Last gear of a toy's wheel drive; it turns the wheel's steel shaft. Distances run inward from the face of the shaft's collar (0).

- Reduction 3.8:1 from an acetal pinion: module 0.6, 10 teeth, profile shift +0.4, lying from 2.3 to 8.8 mm. Centre distance 14.4 mm.
- Shaft: 7 mm, knurled from 3.3 to 9.3 mm. The gear goes on from the inner end, up to the collar.
- A larger gear on the pinion's axis, tip radius 9.25 mm, turns beside the shaft up to 2.3 mm.
- A bush's face stands at 18.5 mm. The gear must keep the shaft from sliding inward against it.
- Torque 0.2 N m at most, 284 rpm, greased.
- 200,000 a year.

The ratio asks for 38 teeth, with a shift of −0.4 to keep the given centre distance. PA6 runs well against the acetal pinion, and moulding gives teeth and hub in one shot.

At 0.2 N m the tooth force is 0.2 / 0.0114 = 17.5 N. On a 5 mm face that is 17.5 / (5 × 0.6 × 0.3) = 19 MPa, which nylon stands. The pinion is longer than the face at both ends, so the mesh stays full as the shaft floats. Recesses of 1.4 mm on each side leave a 2.2 mm web.

The large gear next door leaves 14.4 − 9.25 = 5.15 mm of radius, so the hub is 9.8 mm across. It runs 18.3 mm, from the collar to 0.2 mm short of the bush, and replaces a loose spacer.

The bore grips the knurl at 6.95 mm over the toothed part only. Toward both ends it is relieved, so the press doesn't split the thin hub.

CAD program (FreeCAD, mm):

```python
"""Output gear. z runs outward along the shaft; the collar's face, the brief's 0, lies at z = 11.3."""

import math
import FreeCAD as App
import Part
from FreeCAD import Vector

PIN_DRAFT = 0.6
COARSE = 0.6
OUTPUT_TEETH = 38
SHIFT = 0.4
BACKLASH = 0.14
OUTPUT_Z = (-7, 3, 8, 12.8)
SHAFT_D = 7
SHAFT_COLLAR = (OUTPUT_Z[3] - 1.5, OUTPUT_Z[3])


def tan(degrees):
    return math.tan(math.radians(degrees))


def polar(r, degrees):
    return Vector(r * math.cos(math.radians(degrees)), r * math.sin(math.radians(degrees)), 0)


def post(d, z0, z1, draft=PIN_DRAFT):
    """A round of diameter d at z0 that narrows toward z1."""
    height = abs(z1 - z0)
    return Part.makeCone(d / 2, d / 2 - height * tan(draft), height, Vector(0, 0, z0), Vector(0, 0, z1 - z0))


def rod(d, z0, z1):
    return Part.makeCylinder(d / 2, z1 - z0, Vector(0, 0, z0))


def bore(d, z0, z1, draft, lead=0.3):
    """A hole from its mouth at z0, with a lead-in."""
    way = math.copysign(lead, z1 - z0)
    height, inward = abs(z1 - z0), Vector(0, 0, z1 - z0)
    mouth = Part.makeCone(d / 2 + lead, d / 2, lead, Vector(0, 0, z0), inward)
    hole = Part.makeCone(d / 2, d / 2 - height * tan(draft), height - lead, Vector(0, 0, z0 + way), inward)
    return mouth.fuse(hole)


def gear_face(module, teeth, shift, phase=0):
    """Involute teeth of 20 degrees, the first at the angle phase."""
    pitch_r = module * teeth / 2
    base_r = pitch_r * math.cos(math.radians(20))
    root_r, tip_r = pitch_r + module * (shift - 1.25), pitch_r + module * (shift + 0.9)

    def involute(r):
        return math.sqrt(max((r / base_r) ** 2 - 1, 0)) - math.acos(min(base_r / r, 1))

    def half(r):
        return math.degrees((math.pi / 2 + 2 * shift * tan(20) - BACKLASH / 2) / teeth + involute(pitch_r) - involute(r))

    radii, edges, ends = (root_r, (root_r + tip_r) / 2 + 0.1 * module, tip_r), [], []
    for k in range(teeth):
        middle = phase + k * 360 / teeth
        rise = [polar(r, middle - half(r)) for r in radii]
        fall = [polar(r, middle + half(r)) for r in reversed(radii)]
        if ends:
            edges.append(Part.LineSegment(ends[-1][1], rise[0]).toShape())
        edges += [Part.Arc(*rise).toShape(), Part.LineSegment(rise[-1], fall[0]).toShape(), Part.Arc(*fall).toShape()]
        ends.append((rise[0], fall[-1]))
    closing = polar(root_r, phase - 180 / teeth)
    edges.append(Part.Arc(ends[-1][1], closing, ends[0][0]).toShape())
    return Part.Face(Part.Wire(edges))


def toothed(module, teeth, shift, z0, z1, phase=0):
    return gear_face(module, teeth, shift, phase).translated(Vector(0, 0, z0)).extrude(Vector(0, 0, z1 - z0))


(foot, low, high, _), top = OUTPUT_Z, SHAFT_COLLAR[0]
gear = toothed(COARSE, OUTPUT_TEETH, -SHIFT, low, high, 180 / OUTPUT_TEETH)
for recess in (post(17.4, low, low + 1.4, draft=5), post(17.4, high, high - 1.4, draft=5)):
    gear = gear.cut(recess)
gear = gear.multiFuse([post(9.8, low + 1.4, foot), post(9.8, high - 1.4, top)]).removeSplitter()
# A straight seat on the knurl, relieved toward both ends
for hole in (rod(SHAFT_D - 0.05, low, high), bore(SHAFT_D + 0.5, foot, low, PIN_DRAFT), bore(SHAFT_D + 0.4, top, high, PIN_DRAFT)):
    gear = gear.cut(hole)

result = gear.removeSplitter()
Part.show(result)
```
